An index finger, 15 to 17 mm wide, sits in a thimble that a haptic device pushes on. This part closes the thimble under the fingertip and is set to the finger's thickness. Depths are from the thimble's top face.

- The thimble's side walls are 19 mm apart, 14.5 mm long along the finger, and end at depth 25 mm.
- Each wall has two slots for M2 screws, 6.5 mm apart along the finger and 4 mm from the wall's ends. The screws can stand anywhere from depth 19 to 22 mm, and reach 3 mm past the wall.
- A foam lining on the walls ends at depth 14.5 mm and must not be caught.
- The fingertip presses on it with up to 4.8 N, and should feel a firm, smooth surface.
- Ten a year, with other widths later.

The wearer should feel the push and not a cushion, so the pad is hard ABS. Printing suits ten a year and lets the width follow the finger. It is printed on end, so that the hollow for the finger is built as an upright wall and comes out smooth.

The pad is 18.7 mm wide and 14.5 mm long. At the full 19 mm between the walls it would have no play to slide in, and a print that comes out slightly wide would bind. So each side stands in by 0.15 mm, and the screws draw the walls onto it. The insert holes are 3.6 mm deep, enough for the 3 mm that the screws reach. Its hollow has a radius of 11.5 mm, wider than the finger, so it centres the tip without pinching. Both ends of the hollow are rounded to 1 mm, because the finger would feel square edges as it presses across them. The rounds print in fine steps, which are rubbed smooth afterwards. The pad is 4.5 mm thick in the middle and 7 mm at the sides.

The sides need that height for four threaded inserts, which leave about 1.5 mm of plastic above and below. With the screws at the top of their slots, the pad's edges stand at 15 mm, still 0.5 mm clear of the foam.

The part in build123d (millimetres):

```python
"""Finger pad, at its lowest setting. x is the depth from the thimble's top face, y runs across the finger and z along it to the tip."""

from build123d import *

INSERT_D = 3
INSERT_HOLE = 3.6
LEAD_IN = 0.3
PLAY = 0.15  # on each side of a printed fit
THIMBLE_L = 25
THIMBLE_Z = (-9, 5.5)
BORE = {"index": 19, "thumb": 22}
PAD_T = 4.5
PAD_EDGE = 7
PAD_ROUND = 1  # at both ends of the hollow, where the finger presses across them
PAD_SCREWS = [(22, -5), (22, 1.5)]
Y = Vector(0, 1, 0)
Z = Vector(0, 0, 1)
CUT = Mode.SUBTRACT


def ends(size):
    """From and to; a single number is a width about the origin."""
    return sorted(size) if isinstance(size, (tuple, list)) else (-size / 2, size / 2)


def block(x, y, z, mode=Mode.ADD):
    spans = [ends(size) for size in (x, y, z)]
    with Locations(tuple(sum(span) / 2 for span in spans)):
        Box(*(hi - lo for lo, hi in spans), mode=mode)


def rod(d, at, way, length, mode=Mode.ADD):
    with Locations(Plane(at, z_dir=way)):
        Cylinder(d / 2, length, align=(Align.CENTER, Align.CENTER, Align.MIN), mode=mode)


def hole(d, at, way, depth, mouth=0):
    """A hole from a face; mouth is the diameter of its 90 degree countersink or lead-in."""
    rod(d, at, way, depth, CUT)
    if mouth:
        with Locations(Plane(at, z_dir=way)):
            Cone(mouth / 2, d / 2, (mouth - d) / 2, align=(Align.CENTER, Align.CENTER, Align.MIN), mode=CUT)


def seat(d, at, way, depth):
    hole(d, at, way, depth, d + 2 * LEAD_IN)


def insert_hole(at, way, depth=INSERT_HOLE):
    seat(INSERT_D, at, way, depth)


bore = BORE["index"]
width = bore - 2 * PLAY
with BuildPart() as pad:
    block((-THIMBLE_L, THIMBLE_L), 2 * bore, THIMBLE_Z)  # oversize, so that the hollow's rims are whole circles while they are rounded
    rod(bore + 4, (THIMBLE_L - PAD_T - bore / 2 - 2, 0, THIMBLE_Z[0]), Z, THIMBLE_L, CUT)
    fillet(pad.edges().filter_by(GeomType.CIRCLE), PAD_ROUND)
    block((THIMBLE_L - PAD_EDGE, THIMBLE_L), width, THIMBLE_Z, Mode.INTERSECT)
    for x, z in PAD_SCREWS:
        for way in (Y, -Y):
            insert_hole(Vector(x, 0, z) + way * width / 2, -way)

result = pad.part
```
